Design the soft seat between a drone's payload hatch and the fuselage ledge it rests on.

- Datum: the hatch's front edge on the centreline. Both sides are alike.
- The side ledges run from 55 to 64.5 mm off the centreline. They begin 25 mm behind the datum, and each has a gap from about 88 to 106 mm where a frame comes through.
- The rear ledge runs from 265 to 272 mm. A slot for the hatch's tongue takes its middle 41 mm.
- There is no ledge in front.
- The ledge lies 1 mm below the hatch's underside.
- The hatch is hollow, and bears only on a rim 7 mm wide along its edge.
- Load: a hand pressing on the hatch, 50 N.
- Needed: 600 a year, two per aircraft.

The ledge is a U with a break at the tongue slot, so two L-shaped strips cover it. One outline serves both sides, because a flat strip can be turned over. Two Ls also nest closely on the sheet, where a whole frame would waste its middle.

I cut them by laser from 1 mm black foam, which fills the space under the hatch, and glue them down. The long leg is 8.5 mm wide and stays 0.5 off the ledge's inner edge. It starts 27 mm behind the datum, 2 mm past the ledge's beginning, and simply bridges the gap at the frame.

The short leg is 6.5 wide and stops 22 mm from the centreline, which leaves 1.5 mm beside the tongue slot. The pair has about 4,300 mm² on the ledge, and the hatch's 7 mm rim bears on about 3,650 of it, so a 50 N push gives only 0.014 MPa.

The model, in FreeCAD:

```python
"""Payload rim, the left strip, with its underside on z = 0. x is measured from the centreline and y runs aft; the datum, the hatch's front edge, is at y = 78."""

import FreeCAD as App
import Part
from FreeCAD import Vector
import math

BAY_X = 55
PAYLOAD_HATCH_HALF = 64  # half width
PAYLOAD_HATCH_REAR = 350
LEDGE, RIM_T = 7, 1  # seat of a hatch and its black strip
TONGUE_X = 20
FRONT_Y = 92


def corner_arc(x, y, radius):
    """Rounds the corner at (x, y) between an edge from the front and an edge towards the centreline."""
    middle = radius * (1 - math.sqrt(0.5))
    return Part.Arc(Vector(x, y - radius, 0), Vector(x - middle, y - middle, 0), Vector(x - radius, y, 0)).toShape()


def line(start, end):
    return Part.LineSegment(Vector(*start), Vector(*end)).toShape()


inner, outer, front, rear = BAY_X + 0.5, PAYLOAD_HATCH_HALF, FRONT_Y + 13, PAYLOAD_HATCH_REAR
tongue_end, tongue_front = TONGUE_X + 2, rear - LEDGE + 0.5

outline = Part.Wire([
    line((inner, front, 0), (outer, front, 0)),
    line((outer, front, 0), (outer, rear - 3, 0)),
    corner_arc(outer, rear, 3),
    line((outer - 3, rear, 0), (tongue_end, rear, 0)),
    line((tongue_end, rear, 0), (tongue_end, tongue_front, 0)),
    line((tongue_end, tongue_front, 0), (inner - 2, tongue_front, 0)),
    corner_arc(inner, tongue_front, 2),
    line((inner, tongue_front - 2, 0), (inner, front, 0)),
])

result = Part.Face(outline).extrude(Vector(0, 0, RIM_T))
Part.show(result)
```
